Two of these close the long sides of a wooden drum box, 800 a year, in heated rooms, and either may carry a 250 N hand pressing on the top. Taking the middle of the outer face as datum, x lengthwise and z up, the glued top lies at z = 52.5 mm and a screwed bottom at z = -52.5 mm (3 mm screws, 18 mm deep, at x = ±45 and ±135, 6 mm behind the face), while the end walls start at x = ±206 with three sockets each at z = -35, 0 and 35, 10 mm deep, 19 mm wide at the bottom, with 8° flanks and round ends 12 mm behind the face. A 47 mm thick block stands against each end wall and reaches to 9.1 mm behind the face, sliding in from above; slits in the top end in eyes that begin 11.5 mm behind the face and must stay free of glue.

The sockets end 12 mm behind the outer face, so a 12 mm maple board fills them. Its tails are 10 mm long, 16 mm wide at the root and 18.8 mm at the tip, which leaves about 0.1 mm a side for glue. Their backs are rounded because a turning bit leaves the sockets round.

Two housings, 47.1 mm wide and 3 mm deep, take the blocks. They run the full height, so a block can slide down until it is flush with the rim, and 9 mm of wall remains behind it.

The slit eyes reach 0.5 mm over the wall, so the inner top edge has a 2 mm bevel that clears them and catches squeezed-out glue. The 2.1 mm pilots are 20 mm deep, a little more than the screws need.

The router cuts the housings with the board flat and the tails with it on end.

The part in CadQuery (millimetres):

```python
"""Long wall. The origin is the middle of the outer face."""

from math import radians, tan
import cadquery as cq

LENGTH = 450
WALL_H = 105
SIDE_T, END_T = 12, 19  # thickness of the long walls
GLUE_LINE, GLUE_TRAP = 0.1, 2  # a bevel on each edge beside a slit takes the squeezed-out glue
INNER_X = LENGTH / 2 - END_T
BIT_D, BIT_ANGLE = 19, 8
TAILS, TAIL_PITCH, TAIL_L = 3, 35, 10
TAIL_ROOT = TAIL_PITCH - BIT_D
TAIL_TIP = TAIL_ROOT + 2 * TAIL_L * tan(radians(BIT_ANGLE))
TAIL_AXIS = SIDE_T - BIT_D / 2  # from the outer face to the centre of a tail's round back
TAIL_Z = [(i - (TAILS - 1) / 2) * TAIL_PITCH for i in range(TAILS)]
ROOT_X = 159
BLOCK_W = INNER_X - ROOT_X
HOUSING_DEPTH = 3
HOUSING_W = BLOCK_W + GLUE_LINE
PILOT_D, PILOT_DEPTH = 2.1, 20
SIDE_SCREW_X = (-135, -45, 45, 135)

tails = (
    cq.Workplane("YZ", origin=(-INNER_X - TAIL_L, 0, 0))
    .pushPoints([(0, z) for z in TAIL_Z])
    .slot2D(2 * TAIL_AXIS + TAIL_TIP, TAIL_TIP)
    .extrude(TAIL_L, taper=BIT_ANGLE)
    .intersect(
        cq.Workplane("XY").box(LENGTH, SIDE_T, WALL_H, centered=(True, False, True))
    )
)

housings = (
    cq.Workplane("XY", origin=(0, SIDE_T, 0))
    .pushPoints([(side * (INNER_X - HOUSING_W / 2), 0) for side in (-1, 1)])
    .box(HOUSING_W, 2 * HOUSING_DEPTH, WALL_H)
)

pilots = (
    cq.Workplane("XY", origin=(0, SIDE_T / 2, -WALL_H / 2))
    .pushPoints([(x, 0) for x in SIDE_SCREW_X])
    .circle(PILOT_D / 2)
    .extrude(PILOT_DEPTH)
)

result = (
    cq.Workplane("XY")
    .box(2 * INNER_X, SIDE_T, WALL_H, centered=(True, False, True))
    .edges(">Z and >Y")
    .chamfer(GLUE_TRAP)
    .union(tails)
    .union(tails.mirror("YZ"))
    .cut(housings)
    .cut(pilots)
)
```
